- Closes the rear of a robot's two largest joints over electronics and cables, in reach of people.
- The cast housing's end is cut 10° off square to the joint's axis. Its rim is an ellipse of 211 x 208 mm.
- Four M4 threads lie in the rim plane on a 188 circle, at 45° to the slope. A flat gasket lies between.
- Measured along the axis from the middle of the cover's rim, cable ties inside reach 26 mm.
- The end face should stand square to the axis and carry a badge.
- Splashes, dust and knocks from cartons; no working load.
- Two per robot, 400 a year.

The cover has to turn a slanted rim into a square face and round off towards it, which sheet metal can't do without a press tool. At 400 a year a sand pattern is the cheaper tool, and A356 with 4 mm walls takes a knock.

It is 33 high, so its inner face clears the highest cable ties by about 2.5 mm. The face stays as cast, and in sand it can lie about 1 mm off: a cover 31 high would leave only about 0.5 mm, and could press on the ties. The sides draw in steadily from rim to top, which lets the pattern out of the sand and leaves no sharp edge for people.

The four screws stand in open niches in the flank, with 7 mm of metal under their heads, so nothing projects and a key reaches them straight. The top has a bead round a half-round badge field, and low ribs over the other half.

Only the rim, the four seats and their holes are machined, then it is powder coated.

CAD program (CadQuery, mm):

```python
"""Joint cover."""

import math
import cadquery as cq

CLEAR = {2: 2.4, 3: 3.4, 4: 4.5, 5: 5.5, 6: 6.6, 8: 9, 10: 11, 12: 13.5}
COUNTERBORE = {3: 6, 4: 8, 5: 9.5, 6: 11, 8: 14, 12: 20}
COVER_SLANT = 10
BASE_HOUSING_D = 208
COVER_HIGH = 33  # the inner face stays as cast, and clears the cable ties by 2.5
COVER_WALL = 4
COVER_PCD = 188
COVER_GRIP = 7
COVER_SECTIONS = ((0, 1), (0.5, 0.97), (0.85, 0.915), (1, 0.83))  # share of the height, share of the rim's size
COVER_RIBS, RIB_PITCH, RIB_WIDE, RIB_HIGH = 7, 10, 6, 2
RIB_TAPER = 30
BADGE_X, BADGE_R = -8, 80  # half-round field inside a bead, below the ribs

COVER_TOP = cq.Location((0, 0, COVER_HIGH), (0, COVER_SLANT, 0))  # the cover's face, square to the joint's axis


def cover_body(wall=0):
    a, b = BASE_HOUSING_D / 2 / math.cos(math.radians(COVER_SLANT)), BASE_HOUSING_D / 2
    sections = []
    for high, size in COVER_SECTIONS:
        inset = wall * (1.2 - 0.4 * high)
        ellipse = cq.Wire.makeEllipse(
            a * size - inset, b * size - inset, cq.Vector(0, 0, 0), cq.Vector(0, 0, 1), cq.Vector(1, 0, 0)
        )
        sections.append(ellipse.moved(cq.Location((0, 0, high * (COVER_HIGH - wall)), (0, high * COVER_SLANT, 0))))
    return cq.Workplane(obj=cq.Solid.makeLoft(sections))


def cover_niches(wall, floor):
    """Open toward the rim, one round each screw."""
    wide = COUNTERBORE[4] + 2 + 2 * wall
    return (
        cq.Workplane("XY", origin=(0, 0, floor))
        .polarArray(COVER_PCD / 2 + 10, 45, 360, 4)
        .slot2D(20 + wide, wide)
        .extrude(2 * COVER_HIGH, taper=-2)
    )


def cover_room():
    return cover_body(COVER_WALL).cut(cover_niches(COVER_WALL, -1))


def badge_field(inside):
    return (
        cq.Sketch()
        .circle(BADGE_R - inside)
        .push([(BADGE_X - inside - BADGE_R / 2, 0)])
        .rect(BADGE_R, 2 * BADGE_R, mode="i")
        .reset()
        .clean()
    )


def cover_outside():
    flat = COVER_SECTIONS[-1][1] * BASE_HOUSING_D / 2
    cover = cover_body().cut(cover_niches(0, COVER_GRIP + 0.6))

    # cooling ribs
    for k in range(COVER_RIBS):
        rib = (
            cq.Workplane(cq.Plane(COVER_TOP))
            .center(k * RIB_PITCH, 0)
            .rect(RIB_WIDE, 2 * math.sqrt(flat ** 2 - (k * RIB_PITCH) ** 2) - 16)
            .extrude(RIB_HIGH, taper=RIB_TAPER)
        )
        cover = cover.union(rib)

    # bead round the badge's field
    bead = cq.Workplane(cq.Plane(COVER_TOP)).placeSketch(badge_field(0)).extrude(RIB_HIGH, taper=RIB_TAPER)
    mouth = badge_field(RIB_WIDE - 1).faces().val().outerWire()
    floor = mouth.offset2D(-RIB_HIGH * math.tan(math.radians(RIB_TAPER)), "intersection")[0]
    field = cq.Solid.makeLoft([mouth, floor.moved(cq.Location((0, 0, -RIB_HIGH)))])
    field = field.moved(COVER_TOP * cq.Location((0, 0, RIB_HIGH)))
    return cover.union(bead).cut(cq.Workplane(obj=field))


def cover_holes():
    screws = (
        cq.Workplane("XY", origin=(0, 0, -0.5))
        .polarArray(COVER_PCD / 2, 45, 360, 4)
        .circle(CLEAR[4] / 2)
        .extrude(COVER_GRIP + 1.5)
    )
    heads = (
        cq.Workplane("XY", origin=(0, 0, COVER_GRIP))
        .polarArray(COVER_PCD / 2, 45, 360, 4)
        .circle(COUNTERBORE[4] / 2)
        .extrude(1.5)
    )
    return screws, heads


cover = cover_outside().cut(cover_room())
for holes in cover_holes():
    cover = cover.cut(holes)

result = cover
```
